- Closes the fuse chamber of one switch pole; taken off by hand at OFF to change the fuse. 90,000 a year.
- Datum: rotor axis at the pole's middle; X right, Y up, Z forward.
- Chamber edge: 35 x 117 mm outside, walls 2 mm, at Z = 71, rising to 74 on the long sides within Y = ±35. Within Y = ±33 the long walls are thinned from inside to 1.3 mm.
- Latch slots in the inner faces of the end walls (Y = ±56.5): 8.4 mm wide, 1 deep, Z = 60 to 63.
- Fuse: 31 mm wide, reaching Z = 73.3.
- At ON two hooks must hold the cover. Their rear faces are at Z = 64.9; one covers X = -13.9 to -11.6, Y = 49.7 to 54, the other X = 11.6 to 13.9, Y = -37.4 to -33.1. Both reach forward to Z = 70.5, as do their posts, which take up the next 5 mm below them. At OFF hooks and posts stand 11.6 mm lower.
- A clear pane, 22.7 x 34.7 mm, is welded in from behind by a flange that reaches 3 mm further at top and bottom.
- A test probe must reach the fuse ends near Y = ±46.
- No 12 mm finger may enter.

The latches bend each time a fuse is changed, so I choose flame-retardant polycarbonate, injection moulded, for cover and latches in one.

The cover is 34.8 x 117 mm and 8 mm deep, with walls near 2 mm. Its inside face is at Z = 77, clear of the fuse. The side walls are cut to follow the step in the chamber edge.

Each latch is a tongue 8 mm wide and 1.4 mm thick. It bends about 0.95 mm over 12 mm to pass the end wall, a strain of 1.5 x 1.4 x 0.95 / 12² = 1.4%. The barb has a ramp on both faces, so a straight pull frees it. A 26 x 3 mm notch at each end gives a grip for prying.

For the hooks there are two ribs, 2.2 mm thick, each with a notch whose rear face slopes from Z = 64.5 at the mouth to 64.6. The hook slides in over the lip with 0.3 mm to spare, and the lip then cannot pass it.

The probe holes are 5 mm across and open, far too small for a 12 mm finger. A 1.5 mm bar across them would leave two gaps of only (5 - 1.5) / 2 = 1.75 mm, and a common 2 mm probe tip would not pass. The probe needs a shaft under 5 mm thick and at least 29 mm long, to touch the fuse screws at Z = 50.

CAD program (FreeCAD, mm):

```python
"""Fuse cover."""

from math import cos, radians, sin, tan
import FreeCAD as App
import Part
from FreeCAD import Vector

WALL, DRAFT, PLAY = 2, 0.6, 0.2
POLE_W, MECH_W = 35, 37
ROTOR_TURN = 40
SIDE = POLE_W / 2
FLOOR = SIDE - WALL
CHAMBER_H = 58.5
FRONT = 79
SEAM = [(71, 38), (74, 35)]  # step in the edge that the fuse cover sits on
RIM = SEAM[0][0]
SEAL_X = (70.2, 75.6)
SEAL_D = 1.7
BAY_W = 32.4
LOCK_Z = (11.6, 13.9, FLOOR - PLAY)
LOCK_W = 5
LOCK_REACH, LOCK_NOSE, CATCH_X, CATCH_T = 54, 4.3, 64.5, 2.2
CAM_R = 17
CAM_OFF = -26
WINDOW_W, WINDOW_H, BAND_Y, BAND_H, BAND_DEPTH = 23, 35, 32.5, 7.5, 0.5
PROBE_Y, PROBE_D, PRY_W, PRY_H = 46.3, 5, 26, 3
LATCH_W = 8
LATCH_T = 1.4
LATCH_Z = 62
BARB = 1
LATCH_Y = CHAMBER_H - WALL - PLAY
Z = Vector(0, 0, 1)


def polar(r, angle):
    return r * cos(radians(angle)), r * sin(radians(angle))


def both_halves(points):
    """Closes the upper half of an outline with its mirror image."""
    return points + [(x, -y) for x, y in reversed(points) if y]


def prism(points, way):
    return Part.Face(Part.makePolygon(points + points[:1])).extrude(way)


def rect(x0, x1, y0, y1, z, r=0):
    """The wire of a rectangle at height z; r rounds its corners."""
    if not r:
        corners = [(x0, y0), (x1, y0), (x1, y1), (x0, y1), (x0, y0)]
        return Part.makePolygon([Vector(x, y, z) for x, y in corners])
    centres = [(x1 - r, y1 - r), (x0 + r, y1 - r), (x0 + r, y0 + r), (x1 - r, y0 + r)]
    arcs = [Part.makeCircle(r, Vector(x, y, z), Z, 90 * i, 90 * i + 90) for i, (x, y) in enumerate(centres)]
    edges = []
    for arc, following in zip(arcs, arcs[1:] + arcs[:1]):
        edges += [arc, Part.makeLine(arc.Vertexes[-1].Point, following.Vertexes[0].Point)]
    return Part.Wire(edges)


def block(x0, x1, y0, y1, start, end, r=0, draft=DRAFT):
    """A block between two levels, narrowing by the draft from start to end."""
    x0, x1 = sorted((x0, x1))
    d = abs(end - start) * tan(radians(draft))
    return Part.makeLoft([rect(x0, x1, y0, y1, start, r),
                          rect(x0 + d, x1 - d, y0 + d, y1 - d, end, r - d if r else 0)], True, True)


def drafted_hole(d, depth, point, way):
    return Part.makeCone(d / 2, d / 2 - depth * tan(radians(DRAFT)), depth, point, way)


CAM = polar(CAM_R, CAM_OFF)
LOCK_TRAVEL = polar(CAM_R, CAM_OFF + ROTOR_TURN)[1] - CAM[1]
LOCK_POSTS = [(1, LOCK_REACH - LOCK_TRAVEL - LOCK_NOSE), (-1, LOCK_W - LOCK_REACH)]  # side, and the face that carries the hook
CATCHES = [(way, y + LOCK_TRAVEL + LOCK_NOSE - CATCH_T / 2 - 0.4) for way, y in LOCK_POSTS]


def label_bands(front):
    return [block(-MECH_W, MECH_W, y - BAND_H / 2, y + BAND_H / 2, front, front - BAND_DEPTH, draft=5)
            for y in (BAND_Y, -BAND_Y)]


half, inside = SIDE - 0.1, FRONT - WALL
cover = block(-half, half, -CHAMBER_H, CHAMBER_H, RIM, FRONT, 1.6, draft=1)
cover = cover.makeFillet(1.2, [e for e in cover.Edges if e.CenterOfMass.z > FRONT - 0.01])
cover = cover.cut(block(-FLOOR, FLOOR, -CHAMBER_H + WALL, CHAMBER_H - WALL, RIM, inside, 0.5, draft=1))
seam = both_halves([(x + PLAY, y + PLAY) for x, y in [(RIM - 1, SEAM[0][1] + 1), SEAM[1]]])
cover = cover.cut(prism([Vector(-SIDE, y, z) for z, y in seam], Vector(2 * SIDE, 0, 0)))
cover = cover.cut(Part.makeBox(PRY_W, 2 * CHAMBER_H + 2, PRY_H, Vector(-PRY_W / 2, -CHAMBER_H - 1, RIM)))
cover = cover.cut(block(-WINDOW_W / 2, WINDOW_W / 2, -WINDOW_H / 2, WINDOW_H / 2, FRONT, inside, 0.5))
for band in label_bands(FRONT):
    cover = cover.cut(band)
for x in (-12, 12):
    for y in (BAND_Y, -BAND_Y):
        slot = block(-2.2, 2.2, -0.5, 0.5, FRONT, inside)
        cover = cover.cut(slot.translated(Vector(x, y - BAND_H / 2 + 0.6, 0)))

# Hole for a test probe, left open so that a 2 mm tip passes
probe = drafted_hole(PROBE_D, WALL, Vector(0, PROBE_Y, FRONT), -Z)
# Latch behind the slot in the end wall
tip = CHAMBER_H - WALL + BARB - 0.05
latch = [(LATCH_Y - LATCH_T - PLAY, inside), (LATCH_Y - LATCH_T, LATCH_Z - 2), (LATCH_Y - 0.1, LATCH_Z - 2), (tip, LATCH_Z),
         (tip, LATCH_Z + 0.4), (LATCH_Y, LATCH_Z + 1.15), (LATCH_Y, RIM + PRY_H), (LATCH_Y + 1, RIM + PRY_H), (LATCH_Y + 1, inside)]
added = [prism([Vector(-LATCH_W / 2, y, z) for y, z in latch], Vector(LATCH_W, 0, 0))]
# Ribs that centre the cover between the chamber's ends and between its sides
for way in (1, -1):
    added.append(block(way * (LATCH_W / 2 + 1.2), way * (LATCH_W / 2 + 2.6), LATCH_Y - 4, LATCH_Y + 0.25, inside, RIM - 3))
    added.append(block(way * (FLOOR - 2.5), way * (BAY_W / 2 - 0.1), 24, 25.4, inside, SEAM[1][0] - 2.5))
# Hole for accessories
seal = drafted_hole(SEAL_D - PLAY, SIDE - FLOOR + 0.5, Vector(SIDE, 0, SEAL_X[1]), Vector(-1, 0, 0))
for turn in (0, 180):
    for shape in added:
        cover = cover.fuse(shape.rotated(Vector(), Z, turn))
    for shape in (probe, seal):
        cover = cover.cut(shape.rotated(Vector(), Z, turn))
cover = cover.removeSplitter()

# Catches for the cover lock's hooks; put on upside down, the cover stands on the lock
notch = [(FLOOR, CATCH_X), (LOCK_Z[0] - 0.6, CATCH_X + 0.1), (LOCK_Z[0] - 0.6, RIM - PLAY), (FLOOR, RIM - 0.1)]
notch = prism([Vector(x, -CATCH_T, z) for x, z in notch], Vector(0, 2 * CATCH_T, 0))
notch = notch.makeFillet(0.8, [e for e in notch.Edges if e.BoundBox.YLength > CATCH_T and e.CenterOfMass.x < LOCK_Z[0]])
for way, y in CATCHES:
    hook = block(4.5, FLOOR - PLAY, -CATCH_T / 2, CATCH_T / 2, inside, CATCH_X - 4.5)
    root = block(FLOOR - 1, FLOOR + 0.5, -CATCH_T / 2, CATCH_T / 2, inside, RIM + PRY_H + PLAY if way < 0 else RIM)
    hook, root, gap = [s.rotated(Vector(), Z, 90 + way * 90).translated(Vector(0, y, 0)) for s in (hook, root, notch)]
    cover = cover.fuse(hook).fuse(root).cut(gap)

result = cover.removeSplitter()
Part.show(result)
```
